On the output spindle of a hand tool, this part is clamped with about 7.5 kN between a ball bearing's inner ring and the end of an eccentric, and stops the eccentric's roller set from moving backward. Distances are from the bearing's front face: the inner ring is 18.4 mm outside with a shield round it, a fixed lip of 27.5 mm bore stands 1 mm forward, and the spindle here is 10.18 mm in diameter; the eccentric's end is 16 mm across and 1.5 mm off the spindle's axis, and round it run a needle cage reaching 20 mm in diameter and a ring of 26 mm, both on the offset centre. It turns with the spindle at up to 2,550 rpm in grease, and 6,000 are needed a year.

The cage and ring rub on one face, and both faces are clamped hard, so I take bearing steel 100Cr6, turned, hardened to 60 HRC and ground flat on both faces.

The diameter follows from the offset. The cage reaches 10 + 1.5 = 11.5 mm from the spindle's axis, so 23 mm just covers it all round. On the opposite side the ring overlaps the face by 3 mm, which is enough to hold it endways.

The offset ring sweeps out to 14.5 mm, beyond the lip's 13.75 mm, so it must run ahead of the lip. A thickness of 1.6 mm puts it 0.6 mm clear.

At the back a step of 17 mm diameter, 0.4 mm high, bears on the inner ring alone and keeps the rest off the shield. The 10.3 mm bore slips over the spindle with 0.12 mm of play.

The part in FreeCAD (millimetres):

```python
"""Cam washer. z = 0 is its front face, on the eccentric; +z points back to the bearing, whose front face is at z = 1.6."""

import FreeCAD as App
import Part
from FreeCAD import Vector

ABUTMENT_D = 17
FLANGE_D = 23
CAM_WASHER_T = 1.6
CAM_WASHER_BORE = 10.3

flange = Part.makeCylinder(FLANGE_D / 2, CAM_WASHER_T - 0.4)
abutment = Part.makeCylinder(ABUTMENT_D / 2, CAM_WASHER_T)
bore = Part.makeCylinder(CAM_WASHER_BORE / 2, CAM_WASHER_T)

result = flange.fuse(abutment).cut(bore).removeSplitter()
Part.show(result)
```
